A robot's wrist has a small motor standing upright, output down, between two cheeks. This part holds the motor. Origin: the motor's axis and front face; z points down, x forward.

1. Motor: case 57 mm across, six M3 threads on a 50 mm circle from 30° in its front face. The 35 mm output turns and must reach the plate below.
2. That plate turns with its top at z 4. A 34 mm boss on it rises to meet the output at z 0.5.
3. Cheeks: flat faces at y ±33, each with M3 screws at x −60 and −35 and 3 mm dowels at x −54 and −41, all at z −0.5. The dowels are tight in this part.
4. A 7 mm cable rises behind the motor, between x −57 and −39, and moves sideways with the joints.
5. Load: 7 N m of bending where the cheeks end, at x −27, and up to 14 N m of motor torque.
6. 300 a year, indoors.

Only 4 mm lies between the motor's face and the turning plate, but the cheeks' screws need a thicker edge. So the shelf is 8 mm thick and the motor sinks 4.5 mm into it. The floor under the motor is 3.5 mm and clears the turning plate by 0.5 mm. Countersunk heads in that floor stay flush.

The recess is 57.2 mm across and leaves a 4.4 mm wall on each side. A 37 mm hole lets the plate's boss through to the output. The front is rounded about the motor's axis with a 33 mm radius, and the back is square between the cheeks.

Where the cheeks end, about 47 mm of full thickness is left beside the recess: 7,000 / (47 × 8² / 6) = 14 MPa, easy for 6061.

The cable gets a slot of 18 × 42 mm with R7 corners, so it can move sideways. Both rims have a 1 mm chamfer: with the upper one alone, the cable would chafe on a sharp lower rim. Milling cuts the recess first, then the countersinks and both edges.

CAD program (CadQuery, mm):

```python
"""Wrist shelf."""

import cadquery as cq

WRIST = 87
PITCH = {2: 0.4, 3: 0.5, 4: 0.7}
CLEAR = {2: 2.4, 3: 3.4, 4: 4.5}
SUNK_HEAD = {3: 6.72, 4: 8.96}  # ISO 10642
LEAD_IN, SMALL_LEAD_IN = 0.5, 0.3
SMALL_D = 57
OUTPUT_PASS = 37
CHEEK_IN = 33
SHELF_Y = 46
SHELF_T = 8
SHELF_REAR = 23
YAW_FACE = 49.5
SHELF_SCREWS, SHELF_PINS, SHELF_SLOT, SHELF_SLOT_CHAMFER = (27, 52), (33, 46), (30, 48, 42), 1


def tapped(places, m, depth):
    """A blind thread, with its core hole running on."""
    return places.cboreHole(m - PITCH[m], m, depth, depth + 3 * PITCH[m])


def reamed(places, d, depth):
    """A blind dowel hole, with its drilled hole running on."""
    return places.cskHole(d, d + 2 * SMALL_LEAD_IN, 90, depth)


SHELF_LOW, SHELF_HIGH = YAW_FACE - SHELF_Y, YAW_FACE - SHELF_Y - SHELF_T  # in the motor's axes, whose z points down

rear, middle = SHELF_REAR - WRIST, (SHELF_LOW + SHELF_HIGH) / 2
high = cq.Workplane("XY", origin=(0, 0, SHELF_HIGH))
low = cq.Workplane("XY", origin=(0, 0, SHELF_LOW))

shelf = (
    cq.Workplane("XY", origin=(0, 0, SHELF_HIGH))
    .moveTo(rear, CHEEK_IN)
    .lineTo(rear, -CHEEK_IN)
    .lineTo(0, -CHEEK_IN)
    .threePointArc((CHEEK_IN, 0), (0, CHEEK_IN))
    .close()
    .extrude(SHELF_T)
)

slot_x = (SHELF_SLOT[0] + SHELF_SLOT[1]) / 2 - WRIST
slot = (
    cq.Workplane("XY", origin=(slot_x, 0, middle))
    .box(SHELF_SLOT[1] - SHELF_SLOT[0], SHELF_SLOT[2], SHELF_T)
    .edges("|Z")
    .fillet(7)
)
slot_rims = cq.selectors.BoxSelector(
    (SHELF_SLOT[0] - WRIST - 1, -SHELF_SLOT[2] / 2 - 1, SHELF_HIGH - 1),
    (SHELF_SLOT[1] - WRIST + 1, SHELF_SLOT[2] / 2 + 1, SHELF_LOW + 1),
)
shelf = shelf.cut(slot).faces("|Z").edges(slot_rims).chamfer(SHELF_SLOT_CHAMFER)  # the cable rubs on both rims

seat_d = SMALL_D + 0.2
shelf = (
    shelf.copyWorkplane(high)
    .circle(seat_d / 2)
    .cutBlind(-SHELF_HIGH)
    .faces("<Z")
    .edges("%CIRCLE")
    .filter(lambda edge: abs(edge.radius() - seat_d / 2) < 0.01)
    .chamfer(LEAD_IN)
)
shelf = shelf.copyWorkplane(low).hole(OUTPUT_PASS)
shelf = shelf.copyWorkplane(low).polarArray(25, 30, 360, 6).cskHole(CLEAR[3], SUNK_HEAD[3], 90, SHELF_LOW)

for side in (-1, 1):
    cheek = cq.Workplane(cq.Plane(origin=(0, side * CHEEK_IN, middle), xDir=(1, 0, 0), normal=(0, side, 0)))
    screws = [(x - WRIST, 0) for x in SHELF_SCREWS]
    pins = [(x - WRIST, 0) for x in SHELF_PINS]
    shelf = tapped(shelf.copyWorkplane(cheek).pushPoints(screws), 3, 7)
    shelf = reamed(shelf.copyWorkplane(cheek).pushPoints(pins), 3, 4)
    shelf = shelf.copyWorkplane(cheek).pushPoints(pins).hole(3 - 0.2, 4 + 0.6)

result = shelf
```
